The front panel skin of a bench gas controller: it frames the display lens and gives the user three keys to press. It lies in a recess in the cover, 44.3 × 25.3 mm and 0.6 mm deep, and should finish flush apart from the keys.

From the centre of the recess floor:

- Lens: its face, 31.1 × 9.2 mm and 0.6 mm high, is centred at y 3.1 mm. Its 33.6 × 11.7 mm rim is bonded under this part.
- Key openings in the cover: 9 × 7 mm, at x 0 and ±10.2, y −7.8 mm.
- Switch buttons: 2.5 mm across, centred in those openings, tops 0.2 mm above the floor. Each needs 1 N and moves 0.25 mm.

A key should take no more than 3.5 N and be easy to find by touch. No switch may be held down at rest. Bare fingers, 0 to 50 °C, 2,000 units a year.

Key force decides the material. The switch already takes 1 N of the 3.5 N, so the skin must bend easily. It is injection moulded in a soft TPE, a polyurethane of 80 Shore A, 0.6 mm thick to fill the recess. The force through it is estimated at 1.5 to 3 N, still to be tested.

Each key is a raised pad, 8.4 × 5.7 mm at its base and 0.4 mm high, hollow underneath. Its 45° walls are about 0.6 × cos 45° = 0.42 mm thick and flex as the pad goes down. The pad lies inside the cover's opening, so the cover does not stop it.

A 3 mm pip under each pad ends 0.05 mm above the button at nominal sizes. Height errors of the cover, switch and skin can add up to more than that, and the pip then rests on the button. At the top of the estimate the skin takes 3 − 1 = 2 N over 0.3 mm, about 6.7 N/mm. An error of 0.15 mm thus leaves 0.1 mm of overlap and puts at most 0.7 N on a switch that needs 1 N, so it stays open. Full travel is nominally 0.05 + 0.25 = 0.3 mm, less than the pad's height. An error of 0.15 mm the other way makes it 0.45 mm; the pad then dips 0.05 mm into the cover's opening, which is free, but the key takes up to 1 + 0.45 × 6.7 = 4 N, over the 3.5 N allowed.

The heights and the key force must be measured on the first mouldings. An error common to all keys must be taken out in the height of the pip, now 0.15 mm. If the rest still scatters by more than 0.15 mm, or a key takes over 3.5 N, the skin must be moulded in 70 Shore A, about 0.6 times as stiff: the 4 N becomes 1 + 0.6 × 3 = 2.8 N, and the push on a switch at rest falls likewise.

The window is 31.2 × 9.3 mm, 0.05 mm clear of the lens all round. The outline leaves 0.15 mm to the recess.

The model, in build123d:

```python
"""Overlay."""

from build123d import *

COVER_H = 45
OVERLAY_L = 44
OVERLAY_W = 25
OVERLAY_R = 0.5
OVERLAY_T = 0.6
OVERLAY_Z = COVER_H - OVERLAY_T
WINDOW_Y, WINDOW_L, WINDOW_W = 3.1, 31.2, 9.3
KEY_Y, KEY_PITCH, KEY_L, KEY_W, KEY_R, EMBOSS = -7.8, 10.2, 8.4, 5.7, 1.2, 0.4
KEYS = [(i * KEY_PITCH, KEY_Y) for i in (-1, 0, 1)]
SWITCH_H = 7.5
PIP_D = 3
PIP_GAP = 0.05
PANEL_BOARD_TOP = 37.1


def embossed(thickness):
    """A slab that lies under z = 0 and carries the three raised keys."""
    with BuildPart() as p:
        with BuildSketch():
            RectangleRounded(OVERLAY_L, OVERLAY_W, OVERLAY_R)
        extrude(amount=-thickness)
        with BuildSketch(), Locations(*KEYS):
            RectangleRounded(KEY_L, KEY_W, KEY_R)
        extrude(amount=EMBOSS, taper=45)
    return p.part


with BuildPart() as p:
    with Locations((0, 0, OVERLAY_T)):
        add(embossed(OVERLAY_T))
    add(embossed(OVERLAY_T), mode=Mode.SUBTRACT)
    with BuildSketch(), Locations((0, WINDOW_Y)):
        RectangleRounded(WINDOW_L, WINDOW_W, OVERLAY_R)
    extrude(amount=OVERLAY_T, mode=Mode.SUBTRACT)
    with BuildSketch(Plane.XY.offset(EMBOSS)), Locations(*KEYS):  # a pip reaches down to each switch
        Circle(PIP_D / 2)
    extrude(amount=PANEL_BOARD_TOP + SWITCH_H + PIP_GAP - OVERLAY_Z - EMBOSS)

result = p.part
```
